A pool robot's dirt collects in a basket that the customer lifts out of a tray and tips into a bin. It needs at least 1.5 litres. Heights are from the tray's support ribs, positions from the centre.

- Two spouts bring the water up, at x ±100. Each is 28 x 146 mm outside, long side across the robot, and ends at height 10.
- A 2 mm silicone flap, 44 x 154 mm, closes each spout from above at height 12. It is held by three 4.2 mm tapping screws at x ±120, 0 and 56 mm either side of the middle.
- A mesh lid rests on the rim at height 34.
- Room: 338 x 214 mm.
- Out of the pool the basket must drain without losing dirt. Mesh of 0.5 mm can be welded in.
- Wet dirt weighs up to 3 kg.
- Chlorinated water, rough handling; 1,500 a year.

The basket is PP: it survives being knocked out on a bin's edge, doesn't mind chlorine, and the mesh, also PP, can be welded to it. Walls and floor are 2 mm. At 332 x 204 mm over the rim and 34 mm deep it holds about 1.9 litres with the lid on.

Two chimneys slip over the spouts with about 0.4 mm of play a side, so the basket finds its place and lifts straight off. Their tops, at 12 mm, are the flaps' seats, and a boss at each screw position holds the thread. They also stiffen the floor.

Two windows of 49 x 44 mm let the water out. One piece of 120 x 56 mm mesh covers both, with 6 mm all round to weld, and the 10 mm bar between them supports it.

Walls and chimneys taper along the line in which the mould opens, with 1.5° on the walls, so it needs no slides and wet leaves slip out.

The part in CadQuery (millimetres):

```python
"""Filter basket. Lifts out of the tray with the dirt in it. Its chimneys slip over the tray's spouts and carry the flaps; it drains through two windows in its floor. The tops of the tray's support ribs, from which the brief counts heights, lie at z = 48."""

import cadquery as cq

INLET_X = 100
INLET_W = 22
INLET_L = 140
INLET_TOP = 60
FLAP_SCREW_X = 120
FLAP_SCREW_Y = (-56, 0, 56)
FILTER_X = 166
FILTER_Y = 102
FILTER_LOW = 48
FILTER_RIM = 82
FILTER_WALL = 2
PILOT_42 = 3.3
CENTRE = [(0, 0)]


def slab(places, w, h, z0, z1, draft=0, r=0):
    """Blocks, ribs or pockets, w by h at z0 and narrowing toward z1."""
    outline = cq.Sketch().push(places).rect(w, h).reset().vertices().fillet(r)
    plane = cq.Plane((0, 0, z0), (1, 0, 0), (0, 0, 1 if z1 > z0 else -1))
    return cq.Workplane(plane).placeSketch(outline).extrude(abs(z1 - z0), taper=draft)


def both_ends(points):
    return [*points, *[(-x, -y) for x, y in points]]


INLETS = both_ends([(INLET_X, 0)])
FLAP_SCREWS = [(FLAP_SCREW_X, y) for y in FLAP_SCREW_Y]
DRAIN_MESH, CHIMNEY_BORE = (120, 56), 6.7

floor = FILTER_LOW + FILTER_WALL
screws = cq.Workplane("XY", origin=(0, 0, floor)).pushPoints(both_ends(FLAP_SCREWS))
bosses = screws.circle(8.6 / 2).extrude(INLET_TOP - floor, taper=1)
pilots = screws.circle(PILOT_42 / 2).extrude(INLET_TOP - floor)

basket = (
    slab(CENTRE, 2 * FILTER_X, 2 * FILTER_Y, FILTER_RIM, FILTER_LOW, 1.5, 12)
    .cut(slab(CENTRE, 2 * (FILTER_X - FILTER_WALL), 2 * (FILTER_Y - FILTER_WALL), FILTER_RIM, floor, 1.5, 12 - FILTER_WALL))
    .union(slab(INLETS, INLET_W + 11, INLET_L + 11, floor, INLET_TOP, 1, 8.5))
    .union(bosses)
    .cut(slab(INLETS, INLET_W + CHIMNEY_BORE, INLET_L + CHIMNEY_BORE, FILTER_LOW, INLET_TOP, 1, 6.3))
    .cut(pilots)
    .cut(slab(both_ends([(DRAIN_MESH[0] / 4 - 0.5, 0)]), DRAIN_MESH[0] / 2 - 11, DRAIN_MESH[1] - 12, FILTER_LOW, floor, r=4))
)

result = basket
```
